The coils of a stepper motor need support and insulation where they turn round the rear end of the stator, and their connecting wires need guiding there. z = 0 is the stator's end face.

Stator: eight poles with necks 6.2 wide, between octagons 38.6 and 50 across flats; slot walls carry up to 0.25 of coating. A needle 1.5 wide passes between the poles. Coils: 0.85 mm wire, built 4.3 high.

Six crossing wires run from one pole to the next but one, pulled taut while winding, at about z = 5.7 and 6.7. They must not touch the metal cap outside. Its room is an octagon 52.4 across flats at z = 0, narrowing by 3° a side, and 8.7 deep; its hub reaches 18.5 from the axis.

At one pole four leads leave outwards through a grommet, whose lips are 12 wide and start at z = 3.4.

Expect 100 °C. Quantity: 100,000 a year.

One polyamide moulding does the insulating and the guiding. Eight bridges, 0.9 mm thick with 0.8 mm corner radii, carry the wire over the poles without a sharp bend. They join an inner wall 5.2 mm high, level with the finished coil, to a taller outer one.

The crossing wires hook behind eight pins, 2.1 mm thick and 8.2 mm high, which rise above both wire levels and stay 0.5 mm below the cap. The pins stand in the slots' corners, out of the needle's way. Outside them the wall rises to 7.4 mm and keeps the wires off the metal.

At the lead exit that wall drops to 3 mm over a width of 13 mm, which clears the grommet's lips.

A tongue 3 mm long reaches into each slot's corner and locates the ring before winding. Walls are an even 0.9 mm with 0.5° of draft, and the mould parts at the stator's face, so nothing is undercut.

CAD program (CadQuery, mm):

```python
"""Rear insulator. With a pin in each corner to hook the crossovers behind, and a taller wall outside them."""

import math

import cadquery as cq

DRAFT = 1
POLES = 8
POLE_W = 6.2
SHOE_BACK, YOKE_IN = 19.3, 25  # from the axis to the two ends of a pole's neck
LANE_W = 2.1  # for the winding needle, 1.5 wide: through each slot's mouth and on between its two coils
LINING_T, LINING_PLAY = 0.2, 0.05  # the epoxy coat that insulates the slots
LINED = LINING_T + LINING_PLAY
COIL_BUILD = 4.3  # four layers of six turns, and four turns more on the yoke's side
COIL_W = YOKE_IN - SHOE_BACK - 2 * LINED
COIL_R = (YOKE_IN + SHOE_BACK) / 2
WALL_T, WALL_DRAFT, BRIDGE_T, BRIDGE_R = 0.9, 0.5, 0.9, 0.8
COIL_H = BRIDGE_T + COIL_BUILD
PIN_D, PIN_H, PIN_CIRCLE_R = 2.1, 8.2, 24.7  # in the slots' corners, beyond the needle
RIB_L, RIB_W, TONGUE_W, TONGUE_L = 2.4, 1, 1.9, 3  # each corner's rib reaches into its slot as a tongue
GUARD_H = 7.4  # the rear insulator's outer wall stands between the crossovers and the cap
EXIT_W, EXIT_SILL, EXIT_R = 13, 3, 0.8  # its opening for the leads and the grommet's lips


def octagon(apothem, z=0):
    corner_r = apothem / math.cos(math.pi / POLES)
    angles = [math.pi / POLES * (2 * i + 1) for i in range(POLES)]
    return (
        cq.Workplane("XY", origin=(0, 0, z))
        .polyline([(corner_r * math.cos(a), corner_r * math.sin(a)) for a in angles])
        .close()
    )


def flare(height):
    """How far a wall's draft moves each of its sides over this height."""
    return height * math.tan(math.radians(WALL_DRAFT))


def wall(apothem, height):
    """An octagonal wall, thinner towards its top from both sides."""
    inside = octagon(apothem - WALL_T + flare(height), height).extrude(-height, taper=WALL_DRAFT)
    return octagon(apothem).extrude(height, taper=WALL_DRAFT).cut(inside)


def lanes():
    """The winding needle's ways from the bore into the slots."""
    return (
        cq.Workplane("XY", origin=(0, 0, COIL_H))
        .polarArray(SHOE_BACK, 180 / POLES, 360, POLES)
        .rect(POLE_W, LANE_W + 2 * flare(COIL_H))
        .extrude(-COIL_H, taper=WALL_DRAFT)
    )


def insulator(height):
    """z = 0 lies on the end of the stack. Bridges over the poles join the inner walls to an outer one of this height."""
    bridge = (
        cq.Workplane("XY")
        .box(COIL_W + WALL_T, POLE_W + 2 * LINED, BRIDGE_T, centered=(True, True, False))
        .edges("|X and >Z")
        .fillet(BRIDGE_R)
        .val()
    )
    bridges = (
        cq.Workplane("XY")
        .polarArray(COIL_R, 0, 360, POLES)
        .eachpoint(lambda loc: bridge.moved(loc), True)
    )
    body = wall(YOKE_IN - LINED + WALL_T, height).union(bridges)
    body = body.union(wall(SHOE_BACK + LINED, COIL_H).cut(lanes()))
    for width, reach in ((RIB_L, COIL_H), (TONGUE_W, -TONGUE_L)):
        body = body.union(
            cq.Workplane("XY")
            .polarArray(PIN_CIRCLE_R, 180 / POLES, 360, POLES)
            .rect(width, RIB_W, centered=(False, True))
            .extrude(reach, taper=DRAFT)
        )
    return body


pins = (
    cq.Workplane("XY")
    .polarArray(PIN_CIRCLE_R, 180 / POLES, 360, POLES)
    .circle(PIN_D / 2)
    .extrude(PIN_H, taper=WALL_DRAFT)
)

sill_w = EXIT_W - 2 * (PIN_H - EXIT_SILL) * math.tan(math.radians(DRAFT))
opening = (
    cq.Workplane("XZ", origin=(0, COIL_R, 0))
    .polyline(
        [
            (-sill_w / 2, EXIT_SILL),
            (sill_w / 2, EXIT_SILL),
            (EXIT_W / 2, PIN_H),
            (-EXIT_W / 2, PIN_H),
        ]
    )
    .close()
    .extrude(-COIL_W)
    .edges("|Y and <Z")
    .fillet(EXIT_R)
)

result = insulator(GUARD_H).union(pins).cut(opening)
```
